- Shows the installer which wire goes where on a network jack, and covers an open slot in the housing.
- One on each side of the jack: 4 million a year, half left and half right, each with its own print. The two walls are mirror images.
- Datum in mm: y back from the jack's face, z up from the lower edge of that face (not from the lug, which stands 1.3 below it).
- The wall is flat from y = 12.7 to 36 and up to z = 20. Its lower edge lies at z = 8.4 at y = 17.7, climbs straight to z = 12.2 at y = 21.9, and stays there to the rear.
- Slot to cover: y 20.1 to 33.1, z 14.3 to 16.2.
- Wires lie at y = 20.9, 24.7, 28.5 and 32.3, below the wall.
- Handled during wiring; indoors, -10 to 60 °C.
- It may add no more than 0.2 to each side.

Print that must bridge an open slot can't go on the wall itself, so it goes on a self-adhesive PET film, 0.1 thick, cut on a steel-rule die.

The outline follows the wall. It stays 0.6 inside the top and rear edges and at least 1.4 above the lower one, so fingers don't catch it and a small error in placing doesn't hang it over an edge. That makes it 22.2 long, 9.6 high at the front and 5.8 high beside the wires. It passes all four wire positions, so each colour can be printed straight above its wire.

The left and right labels are the same shape with print and adhesive on opposite faces. Cut with the print up, they are mirror images, so the die needs both outlines.

Around the slot the film has at least 0.7 to stick to, along the lower edge, and over 2 at the rear and above. All six corners are rounded by 0.6, as sharp ones would peel first.

The model, in CadQuery:

```python
"""Wiring label. Lies flat: x is the brief's y, and y is the brief's z less 11.9 (the seam between the jack's halves).

Seen from the jack's face, the right label is printed on the +z side, the left one on the -z side.
"""

import cadquery as cq

body_y = 12.6
seam_z = 11.9
roof_z = 20
skirt_z = 12.2
rear_y = 36
gusset_front, gusset_back, gusset_z = 17.7, 21.9, 8.4
label_t, label_r, label_margin, label_low = 0.1, 0.6, 0.6, 1.4


label_front, label_rear, label_top = body_y + label_margin, rear_y - label_margin, roof_z - label_margin
label_foot, label_hem = gusset_z + label_low, skirt_z + label_low
label_corners = [(y, z - seam_z) for y, z in [(label_front, label_foot), (gusset_front - 1, label_foot), (gusset_back - 1, label_hem),
                                              (label_rear, label_hem), (label_rear, label_top), (label_front, label_top)]]

label = (
    cq.Workplane("XY")
    .polyline(label_corners)
    .close()
    .extrude(label_t / 2, both=True)
    .edges("|Z")
    .fillet(label_r)
)

result = label
```
